The right wheel of an indoor delivery cart turns in an arch cut through the body panels. A liner must close that arch toward the battery and electronics. Fifty a year.

Datum: floor under the wheel axis on the centre line; x rearward, y right, z up.

- Tyre: 300 mm diameter, 86 wide, centred at (0, 256, 150); its hub reaches in to y = 197.
- Axle: 17 mm diameter, passing through at x = 0, z = 150.
- Mounting face: a steel clamp at y = 188, with M4 threads at x = ±8, z = 163.3.
- Panel opening: x = −115 to 200, top at z = 322, upper corner radii 55 in front and 162 behind.
- Panels' inner faces: about y = 250 at z = 140 and 258 at z = 330, curving inward toward the nose (surface supplied). Do not touch them.
- A frame upright starts at x = 215.
- Dust, drips and small stones; no structural load.

The liner carries nothing, so it is a 3 mm shell in black ASA. At fifty a year it is printed, lying on its flat wall, with the arch rim rising from it.

The wall lies against the clamp from y = 188 to 191, which leaves 6 mm to the turning hub. It has an 18 mm hole for the axle and two 4.5 mm holes for the screws.

The rim follows the panel opening 1.5 mm outside its edge, over the top and down the rear, so the panel hides it. Its roof is at z = 323.5, 23.5 mm above the tyre, and its rear face ends at x = 204.5, clear of the upright. Outward it is trimmed to the body's curve, 1 mm short of the panels, so it neither rubs nor pushes them out.

In front the body curves in toward the wall, and a rim round the opening's front corner would run out to a feather edge. With that cut away and the wall ended at x = −106, a slot between the wall's front edge and the panels would widen from 1 mm at z = 140 to about 10 mm near z = 300, and let drips and small stones through to the battery and electronics.

The liner's front corner is therefore square, and hidden behind the panel's round one. Wall and roof both run on forward until they end 1 mm short of the panels, the wall at about x = −117 under the roof. They close the front of the arch without a rim there, and neither has a thin end.

The part in build123d (millimetres):

```python
"""Right liner."""

import math
from functools import cache
from build123d import *

LEFT, RIGHT = -1, 1
SIDES = (LEFT, RIGHT)
NOSE_PLAN = [(0, 0), (0, 0.43), (44, 1), (14, 1), (105, 1), (280, 1)]
TAIL_PLAN = [(0, 0), (0, 0.45), (22, 1), (8, 1), (70, 1), (170, 1)]
BODY_ROWS = [(87, -30, 570, 120, 1.6), (93, -165, 750, 300, 2.7), (112, -136, 770, 240, 1.3), (150, -141, 795, 264, 0.9), (260, -152, 784, 261), (450, -150, 789, 261), (620, -146, 796, 265), (740, -130, 788, 252)]
WALL = 3  # formed panels
FAR = 1500  # beyond every piece
ARCH_FRONT, ARCH_REAR, ARCH_TOP, ARCH_RADII = -115, 200, 322, (55, 162)
LINER_Y, LINER_BOTTOM = 188, 104
TUBE = 25
PLATE_T = 6
FLOOR_Z = 112
RAIL_TOP = FLOOR_Z + TUBE
PLATE_TOP = RAIL_TOP + PLATE_T
CLEAR = {3: 3.4, 4: 4.5, 5: 5.5, 6: 6.6, 8: 9}  # clearance holes
TYRE_R = 150
BLOCK_PINCH = 0.3
LINER_SCREWS = [(-8, 20), (8, 20)]


def block(x0, x1, y0, y1, z0, z1):
    return Solid.make_box(abs(x1 - x0), abs(y1 - y0), abs(z1 - z0), Plane((min(x0, x1), min(y0, y1), min(z0, z1))))


def aim(point, way, x_way=None):
    """The place at point whose z runs that way."""
    return Location(Plane(point, x_dir=x_way, z_dir=way))


def bore(seat, d, depth):
    """A hole from a seat against its z, as a screw goes in."""
    return Solid.make_cylinder(d / 2, depth, Plane(seat * Rot(180, 0, 0)))


def rounded(points):
    """A face from corners (x, y) or (x, y, radius)."""
    with BuildSketch() as sketch:
        add(Face(Wire.make_polygon([p[:2] for p in points])))
        for x, y, r in (p for p in points if len(p) > 2):
            fillet(sketch.vertices().sort_by_distance((x, y, 0))[0], r)
    return sketch.sketch.face()


def bezier(points, t):
    n = len(points) - 1
    weights = [math.comb(n, k) * t ** k * (1 - t) ** (n - k) for k in range(n + 1)]
    return [sum(w * v for w, v in zip(weights, axis)) for axis in zip(*points)]


def refined(points):
    """The same curve, with two guide points more."""
    for n in (len(points), len(points) + 1):
        points = [points[0], *[bezier(points[k - 1:k + 1], 1 - k / n) for k in range(1, n)], points[-1]]
    return points


def inset(net, wall):
    """The guide points of the patch that lies one wall further in."""
    def spots(guide, du=0, dv=0):
        spread = lambda points, shift: [bezier(points, k / (len(points) - 1) + shift) for k in range(len(points))]
        return [Vector(p) for row in zip(*[spread(column, dv) for column in zip(*[spread(row, du) for row in guide])]) for p in row]

    inner, e = list(zip(*map(refined, zip(*map(refined, net))))), 1e-4
    goals = [p - (a - b).cross(c - d).normalized() * wall for p, a, b, c, d in zip(*(spots(inner, *step) for step in ((0, 0), (e, 0), (-e, 0), (0, e), (0, -e))))]
    for _ in range(40):
        misses = (goal - spot for goal, spot in zip(goals, spots(inner)))
        inner = [[tuple(Vector(p) + next(misses)) for p in row] for row in inner]
    return inner


def plan_of(nose, tail=TAIL_PLAN):
    """Gives the guide points of a row's left half: its nose, its side and its tail."""
    def plan(z, front, rear, half, stretch=1):
        ahead = [(front + d, -share * half, z) for d, share in nose]
        behind = [(rear - d * stretch, -share * half, z) for d, share in tail[::-1]]
        return ahead, [ahead[-1], behind[0]], behind
    return plan


def hull(rows, plan, wall, ends):
    """A smooth body through guide rows, or with a wall the room inside it; ends lifts the room's floor and ceiling."""
    nets = [[plan(*row)[k] for row in rows] for k in range(3)]
    if wall:
        nets = [inset(net, wall) for net in nets]
        for k, lift in zip((0, -1), ends):
            for net in nets:
                net[k] = [(x, y, rows[k][0] + lift) for x, y, _ in net[k]]
    for row in zip(*nets):
        row[0][0], row[2][-1] = (row[0][0][0], 0, row[0][0][2]), (row[2][-1][0], 0, row[2][-1][2])
        row[1][:] = row[0][-1], row[2][0]
    nets = [[[(x, side * y, z) for x, y, z in row] for row in net] for net in nets for side in SIDES]
    caps = [Face(Wire([Edge.make_bezier(*net[k]) for net in nets])) for k in (0, -1)]
    return Solid(Shell([Face.make_bezier_surface(net) for net in nets] + caps))


@cache
def skin(wall=0):
    return hull(BODY_ROWS, plan_of(NOSE_PLAN), wall, (wall, 0))


def other_hand(piece):
    with BuildPart() as part:
        add(piece.mirror(Plane.XZ))
    return part.part


def liner_outline(grow):
    """The arch with a square front corner, run on past the panels' inside, which trims it."""
    front, rear, top = ARCH_FRONT - 25, ARCH_REAR + grow, ARCH_TOP + grow
    return rounded([(front, 0), (rear, 0), (rear, top, ARCH_RADII[1] + grow), (front, top)])


@cache
def make_left_liner():
    back = LINER_Y + WALL
    with BuildPart() as part:
        extrude(Plane.XZ.offset(LINER_Y) * liner_outline(1.5 + WALL), amount=100, dir=(0, LEFT, 0))
        extrude(Plane.XZ.offset(back) * liner_outline(1.5), amount=100, dir=(0, LEFT, 0), mode=Mode.SUBTRACT)
        add(block(-FAR, FAR, -FAR, 0, LINER_BOTTOM, FAR), mode=Mode.INTERSECT)
        add(skin(WALL + 1), mode=Mode.INTERSECT)  # in front, wall and roof end 1 short of the panels
        holes = [(0, TYRE_R, 18), *[(x, PLATE_TOP + BLOCK_PINCH + z, CLEAR[4]) for x, z in LINER_SCREWS]]
        add([bore(aim((x, -back, z), (0, LEFT, 0)), d, WALL) for x, z, d in holes], mode=Mode.SUBTRACT)
    return part.part


@cache
def make_right_liner():
    return other_hand(make_left_liner())


result = make_right_liner()
```
